Design the seat for a satellite receiver on top of a drone's mast. The mast is an upright 12 mm tube with a 10 mm bore. The receiver is a 64 mm disc, 15 mm high and 45 g, with a flat underside 40 mm across; its lead leaves from the middle of that underside and runs down inside the mast. It has no screw holes. The receiver must sit square to the mast and stay on through a 5 N shock, in sun and light rain. Thirty are made each year.

The receiver offers only a flat face, so it has to be stuck down, and I give it all of that face round the lead. The top is a disc 46 mm across, a little wider than the 40 mm flat.

Below it a socket of 12.3 mm bore goes 10.5 mm down over the mast and is bonded to it. The socket ends on a ledge round a 9 mm hole, which stops the tube and lets the lead through. The ledge also keeps the disc square: the socket's 0.3 mm of play over 10.5 mm would let it tilt by 1.6°, so the head is pressed down on the tube's square-cut end until the bond has set. The socket's wall is 2 mm at its lower end and thickens to 2.5 mm under the disc. The disc's underside slopes up toward its rim.

The piece is round and could be turned, but most of a 46 mm bar would become chips. Sintered PA12 needs no tool at this number and doesn't disturb the compass or the satellite signal.

The part in build123d (millimetres):

```python
"""Mast head."""

from build123d import *

SLIP = 0.3  # play of a tube in a sintered socket, on the diameter
MAST_D = 12
MAST_TOP = 86
DISH_D = 46
DISH_TOP = 92


def turned(points, plane=Plane.XZ):
    """Half the section of a round piece."""
    with BuildSketch(plane) as section:
        Polygon(*points, align=None)
    return section.sketch


socket, top = (MAST_D + SLIP) / 2, DISH_TOP - MAST_TOP
with BuildPart() as head:
    revolve(turned([(socket + 0.5, -11), (socket + 2, -11), (socket + 2.5, -3), (DISH_D / 2 - 3, -1), (DISH_D / 2, 2), (DISH_D / 2, top), (4.5, top), (4.5, 0), (socket, 0), (socket, -10.5)]), Axis.Z)

result = head.part
```
